Without a stop, a vertical ram could be driven down out of its carriage. The piece that closes the ram's top must also stop it at the bottom of its travel. Datum: the ram's axis.

- Below: a 120 mm square tube with a rail seat, whose face lies 69.5 mm behind the axis. It is welded to both.
- It lands on two rubber bumpers, 30 mm across, 119 mm behind the axis and 35 mm to each side.
- It comes down through a notch in the carriage, 68 mm to each side of the axis. Behind the notch, from 128.5 mm behind the axis, the edge of the ram drive's plate stands 60 mm to the right of the axis. Cables pass 144 mm behind the axis.
- It takes two M10 lifting eyes with 17 mm threads, 64 mm apart.
- Load: 10.8 kN on the bumpers, from the drive's peak plus the loaded ram's weight.
- One per machine, 12 a year.

A flat plate can close the tube, reach back over the bumpers and hold the lifting eyes. It is laser-cut, 20 mm thick, which takes the eyes' 17 mm threads.

The tail reaches 136 mm behind the axis. That covers the bumpers, which end at 134 mm, and leaves 8 mm to the cables. It narrows from 120 to 110 mm, and so passes the notch with about 11 mm on each side, and the drive's plate with about 4 mm. At a full 120 mm it would rub on that plate.

At the seat's face the tail is 120 mm wide. The load's lever there is 119 − 69.5 = 49.5 mm, so 10.8 kN gives 535 N m over 8,000 mm³, or 67 MPa. S235 would carry that. As this is the last stop, I take S355, which raises the load at yield from 36 to 56 kN for the same shape.

The model, in build123d:

```python
"""Ram cap. Its tail lands on the carriage's bumpers, so the ram can't fall out."""

from build123d import *

GROUND = 0.5  # comes off each seat and flank
RAM = 120
RAM_SEAT_T = 10
RAM_BACK = RAM / 2 + RAM_SEAT_T - GROUND
RAM_CAP_T, RAM_CAP_BACK, RAM_CAP_TAIL, EYE_GAP = 20, 136, 110, 64


def pair(gap):
    return (-gap / 2, gap / 2)


def holes(points, d):
    """Round holes in the sketch that is being drawn."""
    with Locations(*points):
        Circle(d / 2, mode=Mode.SUBTRACT)


def outline(points):
    """A polygon in the sketch that is being drawn, whichever way round its points run."""
    area = sum(a[0] * b[1] - b[0] * a[1] for a, b in zip(points, [*points[1:], points[0]]))
    Polygon(*(points if area > 0 else points[::-1]), align=None)


def mirrored(half):
    return [*half, *[(-x, y) for x, y in reversed(half)]]


with BuildPart() as plate:
    with BuildSketch():
        outline(mirrored([(RAM / 2, -RAM / 2), (RAM / 2, RAM_BACK), (RAM_CAP_TAIL / 2, RAM_CAP_BACK)]))
        holes([(x, 0) for x in pair(EYE_GAP)], 10)
    extrude(amount=RAM_CAP_T)

result = plate.part
```
